Needed: 80,000 rims a year for the rear wheels of a robotic mower. Depths are in mm, inward from the wheel's outer plane.

- Hub: flange 54 across with its face at depth 17, five M5 threads on a 40 circle, and a 22 spigot that reaches out to depth 13.
- Solid rubber tyre, pressed on: bore 177.4 at depth 69, narrowing to 176.2 at depth 13.5. It has ten keyways, 5 wide and 2.5 deep at depth 69, 3.6 wide and 2.4 deep at depth 17, and a lip that lies on a flat face at depth 13.5.
- Trim ring on the same face: five 2.9 screws from behind, at radius 78, midway between the hub's screws.
- Hub cover: five 3.5 thread-forming screws at radius 48, in line with the hub's screws, seats at depth 9.
- A fixed motor carrier stands inside: radius 20 up to depth 38, radius 57 up to depth 54.
- Loads: 285 N radial, 18 N·m.
- Wet, muddy, frost to sun.

Torque, knocks and screw threads in one light part suit PA6-GF30, moulded along the axle.

A 3.5 mm web lies on the hub's flange, and a barrel 3 to 4 mm thick carries the tyre. The barrel's outside is 178 mm across at the inner end and narrows by 0.6 degrees, which gives draft and leaves 0.3 mm of radial grip on the tyre. Ten keys take the torque, 18 N·m / 0.089 m / 10 = 20 N each.

The tyre's middle lies about 19 mm inboard of the web, so the load tries to tip the barrel. Ten ribs, 2.4 mm thick and 18 mm deep, tie barrel and web together. They start at radius 31, just outside the hub's flange, end at depth 35, clear of the carrier, and pass between the screws.

At the hub each M5 screw takes 18 / 0.02 / 5 = 180 N. Five bosses bring the cover's threads out to depth 9. The 22.2 mm bore centres the rim on its spigot.

The part in build123d (millimetres):

```python
"""Rear rim. z is the axle, pointing outward, and 0 is the wheel's outer plane: depth 17 is z = -17."""

import math
from build123d import *

DRAFT = 1.5
ROOT = 0.8
PILOT = {2.9: 2.3, 3.5: 2.8, 4.2: 3.3, 4.8: 3.8}  # holes for thread-forming screws
CLEAR = {2.9: 3.4, 3.5: 4.0, 4.2: 4.8, 4.8: 5.4, 3: 3.4, 4: 4.5, 5: 5.5, 6: 6.6}
REAR = dict(radius=114, width=69, cover=56, crown=40, screws=48, trim=63, notch=74, notch_width=38)
TYRE_DEPTH = 25
SPOKES = 5
WEB_Z = -17
WEB = 3.5
HUB_PCD = 40
HUB_BOSS = 22
COVER_FOOT = -9
UP = (0, 0, 1)
DOWN = (0, 0, -1)
CUT = Mode.SUBTRACT


def tan(degrees):
    return math.tan(math.radians(degrees))


def ring_of(radius, count, start=0):
    return [(radius * math.cos(a), radius * math.sin(a)) for a in (math.radians(start + 360 * k / count) for k in range(count))]


def corners(width, depth, x=0, y=0):
    return [(x + sx * width / 2, y + sy * depth / 2) for sx, sy in ((-1, -1), (1, -1), (1, 1), (-1, 1))]


def span(x0, x1, y0, y1):
    return [(x0, y0), (x1, y0), (x1, y1), (x0, y1)]


def outline(points, grow=0, radius=0, z=0):
    """A polygon at height z, grown outward, with round corners; a point's third number is a radius of its own."""
    pts, radii = [Vector(*p[:2], z) for p in points], [(*p, radius)[2] for p in points]
    if sum(a.cross(b).Z for a, b in zip(pts, pts[1:] + pts[:1])) < 0:
        pts, radii = pts[::-1], radii[::-1]
    bends = []
    for before, here, after, own in zip(pts[-1:] + pts[:-1], pts, pts[1:] + pts[:1], radii):
        a, b = (here - before).normalized(), (after - here).normalized()
        mitre = (a + b).cross(Vector(UP)) / (1 + a.dot(b))
        corner, turn = here + mitre * grow, math.atan2(a.cross(b).Z, a.dot(b))
        r = max(own + math.copysign(1, turn) * grow, 0.5) if radius else 0
        leg = r * math.tan(abs(turn) / 2)
        bends.append((corner - a * leg, corner + (b - a).normalized() * r * (1 / math.cos(turn / 2) - 1), corner + b * leg))
    edges = []
    for bend, following in zip(bends, bends[1:] + bends[:1]):
        if radius:
            edges.append(Edge.make_three_point_arc(*bend))
        edges.append(Edge.make_line(bend[2], following[0]))
    return Wire(edges)


def slab(points, z0, z1, draft=DRAFT, radius=0, grow=0, on=Plane.XY):
    """A polygon drawn from z0 to z1, narrowing by the draft."""
    if not draft:
        return on * Solid.extrude(Face(outline(points, grow, radius, z0)), (0, 0, z1 - z0))
    far = grow - tan(draft) * abs(z1 - z0)
    return on * Solid.make_loft([outline(points, grow, radius, z0), outline(points, far, radius, z1)], ruled=True)


def pin(at, d, length, way=UP, draft=0.0):
    """A boss or hole from a point, narrowing by the draft."""
    plane = Plane(at, z_dir=way)
    return Solid.make_cone(d / 2, d / 2 - length * tan(draft), length, plane) if draft else Solid.make_cylinder(d / 2, length, plane)


def pilot(at, screw, depth, way=UP):
    """The cored hole for a thread-forming screw."""
    return pin(at, PILOT[screw] + 0.1, depth, way, 0.55)


def turned(profile):
    """A solid of revolution about z from its (radius, z) outline."""
    with BuildPart() as body:
        with BuildSketch(Plane.XZ):
            Polygon(*(profile if Face(Wire.make_polygon(profile)).normal_at().Z > 0 else profile[::-1]), align=None)
        revolve(axis=Axis.Z)
    return body.part


def creases(part, sense, turn=35):
    """The edges at which a part's faces turn outward (sense 1) or inward (-1) by more than an angle."""
    sides = {}
    for face in part.faces():
        for edge in face.edges():
            sides.setdefault(edge, []).append((face, edge))
    found = []
    for (face, edge), (other, _) in (pair for pair in sides.values() if len(pair) == 2):
        a, b = (f.normal_at(edge.position_at(0.5)) for f in (face, other))
        if a.get_angle(b) > turn and sense * a.cross(b).dot(edge.tangent_at(0.5)) > 0:
            found.append(edge)
    return found


def inside_corners(part, where=lambda at: True, longer=0):
    """The inside corners of a part that are longer than a size, and whose middles lie in a region."""
    return [edge for edge in creases(part, -1) if edge.length > longer and where(edge.center())]


def rim_keys(size, grow=0):
    seat = size["radius"] - TYRE_DEPTH
    return [slab(corners(5, 5, seat - 0.3), -size["width"], WEB_Z, 0.75, 0, grow).rotate(Axis.Z, 36 * k) for k in range(2 * SPOKES)]


def trim_screws(size):
    return ring_of(size["radius"] - TYRE_DEPTH - 11, SPOKES, 270)


size = REAR

seat, width, face = size["radius"] - TYRE_DEPTH, size["width"], WEB_Z + WEB
with BuildPart() as body:
    add(turned([(HUB_BOSS / 2 + 0.1, WEB_Z), (seat - 4.2, WEB_Z), (seat - 3.2, -width), (seat, -width), (seat - 0.6, face), (HUB_BOSS / 2 + 0.1, face)]))
    add(rim_keys(size))
    add([slab(span(31, seat - 2, -1.2, 1.2), WEB_Z + 0.5, WEB_Z - 18, 0.75).rotate(Axis.Z, 108 + 36 * k) for k in range(2 * SPOKES)])
    for way, length in ((UP, COVER_FOOT - WEB_Z - 1), (DOWN, 7)):
        add([pin((x, y, WEB_Z + 1), 8, length, way, 1) for x, y in ring_of(size["screws"], SPOKES, 90)])
    fillet(inside_corners(body.part, lambda at: math.hypot(at.X, at.Y) < seat - 2 and at.Z < WEB_Z + 0.1), ROOT)
    add([pilot((x, y, COVER_FOOT), 3.5, 12, DOWN) for x, y in ring_of(size["screws"], SPOKES, 90)], mode=CUT)
    add([pin((x, y, WEB_Z), CLEAR[5], WEB) for x, y in ring_of(HUB_PCD / 2, SPOKES, 90)], mode=CUT)
    add([pin((x, y, WEB_Z), CLEAR[2.9], WEB) for x, y in trim_screws(size)], mode=CUT)

result = body.part
```
